Along the top and bottom of a refrigerator's door openings, the steel front frame is at room temperature, up to 30 °C, and the steel liner at about 3 °C. Two strips per cabinet, 6,000 a year, must bridge the 44 mm between these parallel sheets, close the foam space behind them and let little heat through. The liner is 1,750 mm wide, and its edge turns down to face the frame: at the bottom by a 12 mm lip below the opening, and at the top from the liner's ceiling, 60 mm above the opening, to 1 mm above it. Foam presses on the strip from behind while it cures and then bonds it; the visible face is wiped daily.

The strip has to insulate, fill a constant gap and be long and straight, so it is a PVC extrusion sawn to length. Its section is a channel 44 mm across with 2 mm walls throughout, which cools evenly in extrusion.

The web is the visible face. The two 12 mm legs lie against the frame and the liner's edge, cover its lower lip fully and give the foam something to grip. At 1,774 mm the channel runs 12 mm past the liner at each end.

Heat has to cross 44 mm of a 2 mm web: 0.16 W/mK x 1.774 m x 0.002 m / 0.044 m x 27 K is about 0.35 W. A 0.8 mm stainless sheet in its place would pass some 13 W and could make the frame sweat.

The model, in CadQuery:

```python
"""Rail breaker."""

import cadquery as cq

THIN = 0.8
THICK = 1.2
OPEN_W = 516
FRAME_Y = 46
BREAKER_LEG, BREAKER_WALL = 12, 2
DOOR_PITCH = 617
LINER_X = DOOR_PITCH + OPEN_W / 2


def make_breaker(length, depth):
    """PVC channel that parts the cold liner from the shell."""
    return (
        cq.Workplane("YZ")
        .polyline([
            (0, 0),
            (depth, 0),
            (depth, -BREAKER_LEG),
            (depth - BREAKER_WALL, -BREAKER_LEG),
            (depth - BREAKER_WALL, -BREAKER_WALL),
            (BREAKER_WALL, -BREAKER_WALL),
            (BREAKER_WALL, -BREAKER_LEG),
            (0, -BREAKER_LEG),
        ])
        .close()
        .extrude(length / 2, both=True)
    )


result = make_breaker(2 * (LINER_X + BREAKER_LEG), FRAME_Y - THIN - THICK)
```
